- Stands between a linear guide block and the carriage plate above it, and lifts the carriage to its height. It is also what the end buffers strike.
- Guide block below: 44 mm wide and 77.5 mm long over its plastic end caps, with M5 threads at 36 mm along and 32 mm across the travel.
- Carriage plate above: its underside is 30 mm over the block's top, with M5 clearance holes in the same pattern. Long screws pass from it down into the block.
- Buffers: rubber, 25 mm across. Their axes lie 11 mm above the block's top and up to 12 mm to one side of its centreline. They must not strike the end caps first.
- Load: about 7 J on each riser at an overrun from 1.5 m/s.
- It moves with the carriage, so mass counts.
- 400 a year.

The height of 30 mm and the hole pattern are given, which leaves length, width and material to me.

I make it 80 mm long. It then stands 1.25 mm beyond the guide block's end caps at each end, so a buffer meets solid metal before it can reach the plastic. The width of 44 mm matches the block and covers nearly the whole buffer, even the one that is 12 mm off centre.

A solid block of 6061 weighs 80 x 44 x 30 mm x 2.7 g/cm³ = 0.29 kg. Steel would weigh 0.83 kg, and the motor would have to accelerate it on every stroke. The four 5.5 mm holes go straight through for the long M5 screws. Two-sided milling gives flat faces, which the guide block needs.

The model, in build123d:

```python
"""Riser."""

from build123d import *

CLEAR = {3: 3.4, 4: 4.5, 5: 5.5, 6: 6.6, 8: 9, 10: 11}
BLOCK_W = 44
BLOCK_HOLES = (36, 32)
CARRIAGE_L = 80
RISER_H = 30
BOTH = (-1, 1)  # front and rear, or left and right


def corners(dx, dy, x=0, y=0):
    """The four points of a rectangular hole pattern about (x, y)."""
    return [(x + i * dx / 2, y + j * dy / 2) for i in BOTH for j in BOTH]


def pierce(points, d):
    """Holes along z, right through the piece being built."""
    with Locations(*points):
        Hole(d / 2)


def flat_plate(w, h, t, corner=2):
    with BuildPart() as part:
        with BuildSketch():
            RectangleRounded(w, h, corner)
        extrude(amount=t)
    return part.part


with BuildPart() as riser:
    add(flat_plate(CARRIAGE_L, BLOCK_W, RISER_H))
    pierce(corners(*BLOCK_HOLES), CLEAR[5])

result = riser.part
```
